Service staff reach the clamp screws of a belt drive, and a motor's plugs, through an opening in the side of a robot arm's base. We need the lid for it, 200 a year. Measured from the opening's centre, the opening is 50 mm wide and 122 high, and the flat cast face round it is about 71 by 143. Six M3 threads lie 30.5 mm to each side, at heights of −64, 0 and +64 mm. A 2 mm sponge gasket lies between lid and face and is to be squeezed to about 1.4 mm all round, against dust and splashes of resin. The lid is in plain view and bears no other load.

The lid only has to press a sponge evenly, so a flat piece of 1.5 mm steel will do, cut by laser with its holes. At 70 × 142 mm with 5 mm corners it stays just inside the cast face, and overlaps the opening by 10 mm on every side.

All six threads are used. The middle pair halves the free span of the long edges from 128 to 64 mm, which keeps the sponge pressed between the corners. The holes are 3.4 mm, which leaves 2.8 mm of metal to the long edges and 3.8 mm to the opening. The plate is tumbled to take off the laser's burr and powder coated, as it is seen and gets splashed.

The model, in CadQuery:

```python
"""Belt lid."""

import cadquery as cq

SHEET_T = 1.5
BELT_LID = (70, 142)
BELT_LID_SCREWS = [(x, z) for x in (-30.5, 30.5) for z in (-64, 0, 64)]
M3_CLEAR = 3.4


result = (
    cq.Workplane("XY")
    .box(*BELT_LID, SHEET_T, centered=(True, True, False))
    .edges("|Z")
    .fillet(5)
    .faces(">Z")
    .workplane(origin=(0, 0, SHEET_T))
    .pushPoints(BELT_LID_SCREWS)
    .hole(M3_CLEAR)
)
```
